We need the piece that joins a 1:50 model tiltrotator to the arm of a model excavator, 3,000 a year. Coordinates are (x, z) from the tilt axis, x forward.

The arm brings two 1.4 mm cross pins, at (1.85, 10.1) and (-6.6, 9.7). Its stick and link need 6.0 mm clear width and have round ends of 1.5 mm radius.

Below, the piece sits between frame plates 9.0 mm apart, which end near z = 7.5. Two 1.15 mm steel bars cross them: a fixed one at (-7.6, 5.5) and a removable one at (3.1, 5.95). A rubber sleeve, 1.8 across and 1.5 long, must grip the removable bar near the far plate, which can shut it in. With that bar drawn, the piece must come out by hand; 2.9 mm is free ahead of x = 4.65. A cover swinging underneath reaches z = 3.2.

A hand may pull the unit down with 20 N. It is displayed indoors and must match painted metal.

Two cheeks joined by a web give the arm its 6.0 mm channel and leave 0.15 mm to each frame plate. Zinc die casting forms this in one shot: the die halves make the channel and web, two slides the cheeks.

The fixed bar needs no fastening. A 1.3 mm slot, open to the rear, hooks round it, so the adapter slides forward and lifts out once the front bar is drawn.

The cheeks are only 1.35 thick, too thin for a 1.5 long sleeve. A boss of 3.0 mm inside each cheek hangs from the web and gives the length. The far one is drilled 1.75 across and 2.3 deep, so the sleeve is a light press fit.

The web dips under both arm pins, to z = 8.15 and 7.6, which clears the round ends. The four arm holes are 1.45, a sliding fit, and countersunk to lead the pins in. The underside stays at z = 4.1 or higher, clear of the cover. A small stud stands on each cheek above the frame plates.

The model, in build123d:

```python
"""Adapter."""

from functools import cache
from math import radians, tan
from build123d import *

DRAFT = 1  # degrees, on the channel's two cores
EDGE, FINE_EDGE = 0.25, 0.15  # the radius of cast edges; a margin for picking edges
LEAD_IN = 0.1  # a smaller margin for picking edges
POINT = 118  # a drill's point
BREAKOUT = 0.3  # a drill runs so far past a through hole
MOUTH = 0.25  # a countersink is so much wider than its hole
LOCK_AT = (3.1, 5.95)
BAR_AT = (-7.6, 5.5)
LOCK_SEAT = (1.75, 2.3)
ADAPTER_HALF, ADAPTER_INSIDE = 4.35, 3.0
ADAPTER_PARTING = 7.3
MOUNT_D = 1.45  # a sliding fit for the model excavator's own pins of 1.4: 70 mm at 1:50
MOUNT_HOLES = [(1.85, 10.1), (-6.6, 9.7)]
CHEEK = [(4.65, 4.35, 1.2), (4.65, 8.1, 3), (4.05, 9.75, 4), (2.6, 12.15, 1.6), (-0.3, 10.75, 4), (-3.6, 10.6, 4), (-7.85, 11.65, 1.4),
         (-7.9, 7.1, 0), (-8.5, 6.7, 0.3), (-8.5, 4.1, 0.3), (-5.5, 4.1, 1), (-4.5, 4.35, 1)]
WEB = [(5, 7.2, 0), (5, 9.0, 0), (3.5, 9.3, 0.3), (2.6, 8.15, 0.6), (-3, 8.15, 1), (-5, 7.6, 1), (-7.85, 7.6, 0.2), (-7.85, 6.8, 0), (-5, 6.8, 1), (-3, 7.2, 1)]  # dips for the stick's nose
WEB_BLEND = 0.3
CLAW = 1.3  # slot for the bar, and hole for the lock pin
LOCK_BOSS = (3.0, 1.25)  # inside each cheek: across, y of its end
STUD_AT, STUD = (-3.3, 8.1), (1.0, 0.5)
Y = Vector(0, 1, 0)
SIDES = (-1, 1)
THROUGH = 12  # more than any half size


def slope(height):
    return abs(height) * tan(radians(DRAFT))


def point_depth(across):
    return across / 2 / tan(radians(POINT / 2))


def cross_hole(at, half, across, sides=SIDES):
    """A hole along y, drilled in line from the near side and countersunk on those sides."""
    return [((at[0], side * half, at[1]), -side * Y, across, 2 * half + BREAKOUT if side < 0 else BREAKOUT, across + MOUTH) for side in sides]


LOCK_SEAT_HOLE = ((LOCK_AT[0], ADAPTER_HALF, LOCK_AT[1]), -Y, *LOCK_SEAT)
ADAPTER_HOLES = [*[hole for at in MOUNT_HOLES for hole in cross_hole(at, ADAPTER_HALF, MOUNT_D)], *cross_hole(LOCK_AT, ADAPTER_HALF, CLAW, (-1,)), LOCK_SEAT_HOLE]


def outline(corners):
    """A sketch through corners (u, v, radius), each rounded by its radius."""
    points = [corner[:2] for corner in corners]
    clockwise = sum(a[0] * b[1] - a[1] * b[0] for a, b in zip(points, points[1:] + points[:1])) < 0
    with BuildSketch() as sketch:
        Polygon(*(points[::-1] if clockwise else points), align=None)
        for u, v, radius in corners:
            if radius:
                fillet(sketch.vertices().sort_by_distance((u, v, 0))[0], radius)
    return sketch.sketch


def waist(half, parting, reach=THROUGH):
    """The section of two cores that meet at the parting, each with its draft."""
    wide = half + slope(reach)
    return outline([(side * u, parting + side * v, 0) for side in SIDES for u, v in ((wide, -reach), (half, 0), (wide, reach))])


def drill_bit(across, depth, mouth=0):
    top = [(mouth / 2, -BREAKOUT), (mouth / 2, 0), (across / 2, (mouth - across) / 2)] if mouth else [(across / 2, -BREAKOUT)]
    with BuildPart() as bit:
        with BuildSketch(Plane.XZ):
            Polygon((0, -BREAKOUT), *top, (across / 2, depth), (0, depth + point_depth(across)), align=None)
        revolve(axis=Axis.Z)
    return bit.part


def end_edges(builder, axis, ends=(0, -1)):
    """The edges round the first and last flat faces along an axis."""
    groups = builder.faces().filter_by(axis).group_by(axis)
    return ShapeList(edge for end in ends for face in groups[end] for edge in face.outer_wire().edges())


def adapter_channel():
    """The room between the cheeks, above and below the web, which blends into them on its upper side."""
    front, rear = WEB[0][0], WEB[6][0]
    with BuildPart() as channel:
        extrude(Plane.YZ * waist(ADAPTER_INSIDE, ADAPTER_PARTING), THROUGH, both=True)
        extrude(Plane.XZ * outline(WEB), ADAPTER_HALF, both=True, mode=Mode.SUBTRACT)
        upper = channel.edges().filter_by(Axis.Y, reverse=True).filter_by_position(Axis.Z, ADAPTER_PARTING + EDGE, THROUGH)
        fillet(upper.filter_by_position(Axis.X, rear + FINE_EDGE, front - LEAD_IN), WEB_BLEND)
    return channel.part


def lock_boss():
    """The guide for the lock pin inside the near cheek; it hangs from the web."""
    across, end = LOCK_BOSS
    with BuildPart() as boss:
        with BuildSketch(Plane.XZ.offset(end)):
            with Locations(LOCK_AT):
                Circle(across / 2)
                Rectangle(across, ADAPTER_PARTING - LOCK_AT[1], align=(Align.CENTER, Align.MIN))
        extrude(amount=ADAPTER_INSIDE + EDGE - end)
        fillet([edge for edge in end_edges(boss, Axis.Y, (-1,)) if edge.center().Z < ADAPTER_PARTING - LEAD_IN], EDGE)
    return boss.part


@cache
def adapter_casting():
    with BuildPart() as adapter:
        extrude(Plane.XZ * outline(CHEEK), ADAPTER_HALF, both=True)
        fillet(end_edges(adapter, Axis.Y), EDGE)
        add(adapter_channel(), mode=Mode.SUBTRACT)
        near = add(lock_boss())
        mirror(near, Plane.XZ)
        with BuildSketch(Plane.XZ):
            with Locations((BAR_AT[0] - CLAW, BAR_AT[1])):
                SlotCenterToCenter(2 * CLAW, CLAW)
        extrude(amount=ADAPTER_HALF, both=True, mode=Mode.SUBTRACT)
        with BuildSketch(Plane.XZ.offset(ADAPTER_HALF)):
            with Locations(STUD_AT):
                Circle(STUD[0] / 2)
        stud = extrude(amount=STUD[1])
        mirror(stud, Plane.XZ)
        fillet(end_edges(adapter, Axis.Y), EDGE)
    return adapter.part


casting = adapter_casting()
holes = ADAPTER_HOLES

with BuildPart() as piece:
    add(casting)
    for at, way, *sizes in holes:
        add(Plane(at, z_dir=way) * drill_bit(*sizes), mode=Mode.SUBTRACT)

result = piece.part
```
